To reach the boards and busbars of an isolated telecom supply, a technician lifts off the rear part of its top, which lies 44 mm above the underside in a 44.45 mm rack unit. From the middle of the lower rear edge (x across, y forward, z up), the fixed front cover starts at y 116.2 (x over 5.2), 137.2 (down to x -99.8) and 250.2 (beyond); M3 threads wait below at x -142.5/-5.5/131.5, y 7, at x -214, y 105/220 and at x -105, y 205, and in tray walls 442 mm wide outside at z 36.5, y 30/98 and, at -x, y 200; all take thin-head countersunk screws, 4.6 mm across the head. The 1 mm rear panel rises to full height outside x ±210.5, and two flush 3 mm key pins at x 90/199.8, y 108 must hang down into slots in the rectifiers; 2,000 covers are needed a year.

The cover is a 1 mm galvanised steel sheet with a lip folded down each side, turret-punched and powder-coated; no dedicated die is needed. Its front edge follows the fixed cover's steps and stays 0.4 mm away, so the seam does not catch when the cover is lifted straight up.

Eleven M3 screws hold it, six from above and five through the lips. The six are countersunk, since a body 44 mm high leaves 0.45 mm in the rack unit and a raised head would foul the equipment above. The lips are 12.5 mm deep and lie outside the tray's walls, 442.6 mm apart inside, which makes the outside width 444.6 mm. At 442 mm, just the tray's own width, they would leave no room for the powder: at 0.06 to 0.08 mm on each of the four meeting faces, the cover would be 0.24 to 0.32 mm too tight. The 0.3 mm between each lip and its wall takes the powder and leaves 0.14 to 0.18 mm free on each side.

At the rear corners the sheet is cut back 1.2 mm, because the 1 mm panel stands at full height there; between them the cover runs on to the rear face. The key pins are pressed into plain 3 mm holes, so they come away with the cover.

The model, in CadQuery:

```python
"""Service cover."""

import cadquery as cq

SIDES = (1, -1)
SHEET, BEND_R = 1, 1
CORNER = BEND_R + SHEET
CLEAR = 3.3
FLAT_HEAD = 4.6
PIN_D = 3
LIP_PLAY = 0.3  # between each lip and the tray's wall, for the powder on both
WIDTH, HEIGHT = 444 + 2 * LIP_PLAY, 44
ROOF = HEIGHT - SHEET
WALL_X = WIDTH / 2 - SHEET - LIP_PLAY  # the tray's wall, from which the bays are set out
LIP_Z, SIDE_SCREW_Z, SIDE_SCREW_Y = 31.5, 36.5, (30, 98, 200)
SEAM_X, SEAM_Y, SEAM_GAP = (5, -100), (116, 137, 250), 0.4  # it steps forward twice, so that the service cover bares every board's screws
WALL_TAB_X = -214
WALL_TAB_Y = (105, 220)
WALL_RIB_H = 1.5
PANEL_FLANGE_W = 419
PANEL_TOP_SCREW_Y = 7
PANEL_TOP_SCREW_X = (-142.5, -5.5, 131.5)
BAY_W, BAY_Y = 107.4, 86
PARTITION_RIB_H = 1.4
BAY_X = [WALL_X - SHEET - WALL_RIB_H - BAY_W / 2 - k * (BAY_W + SHEET + PARTITION_RIB_H) for k in (0, 1)]
KEY_PIN = (35, 22)
CHANNEL_X, CHANNEL_TAB_Y = -98, 205
CHANNEL_TAB_SCREW = (CHANNEL_X - 7, CHANNEL_TAB_Y)
TOP_SCREWS = ([(x, PANEL_TOP_SCREW_Y) for x in PANEL_TOP_SCREW_X] + [(WALL_TAB_X, y) for y in WALL_TAB_Y]
              + [CHANNEL_TAB_SCREW])
KEY_PINS = [(x + KEY_PIN[0], BAY_Y + KEY_PIN[1]) for x in BAY_X]


def bent_block(width, top, r):
    """A block from the lips up to top, its two long upper edges rounded."""
    return (
        cq.Workplane("XY", origin=(0, 0, LIP_Z))
        .box(width, SEAM_Y[-1], top - LIP_Z, centered=(True, False, False))
        .edges("|Y and >Z")
        .fillet(r)
    )


# folded sheet
top = bent_block(WIDTH, HEIGHT, CORNER).cut(bent_block(WIDTH - 2 * SHEET, ROOF, BEND_R))

# rear corners, open beside the panel's flange
corners = (
    cq.Workplane("XY", origin=(0, 0, LIP_Z))
    .pushPoints([(s * (WIDTH + PANEL_FLANGE_W) / 4, 0) for s in SIDES])
    .rect((WIDTH - PANEL_FLANGE_W) / 2, 2 * (SHEET + SEAM_GAP / 2))
    .extrude(HEIGHT - LIP_Z)
)
top = top.cut(corners)

# side screws
for s in SIDES:
    side = cq.Plane(origin=(s * WIDTH / 2, 0, 0), xDir=(0, s, 0), normal=(s, 0, 0))
    top = (
        top.copyWorkplane(cq.Workplane(side))
        .pushPoints([(s * y, SIDE_SCREW_Z) for y in SIDE_SCREW_Y])
        .cskHole(CLEAR, FLAT_HEAD, 90, depth=SHEET)
    )

# top screws and key pins
roof = cq.Workplane("XY", origin=(0, 0, HEIGHT))
top = top.copyWorkplane(roof).pushPoints(TOP_SCREWS).cskHole(CLEAR, FLAT_HEAD, 90, depth=SHEET)
top = top.copyWorkplane(roof).pushPoints(KEY_PINS).hole(PIN_D, SHEET)

# stepped seam
gap = -SEAM_GAP / 2
x1, x2 = (x + gap for x in SEAM_X)
y1, y2, y3 = (y + gap for y in SEAM_Y)
outline = (
    cq.Workplane("XY")
    .polyline([(WIDTH, 0), (WIDTH, y1), (x1, y1), (x1, y2), (x2, y2), (x2, y3), (-WIDTH, y3), (-WIDTH, 0)])
    .close()
    .extrude(HEIGHT)
)

result = top.intersect(outline)
```
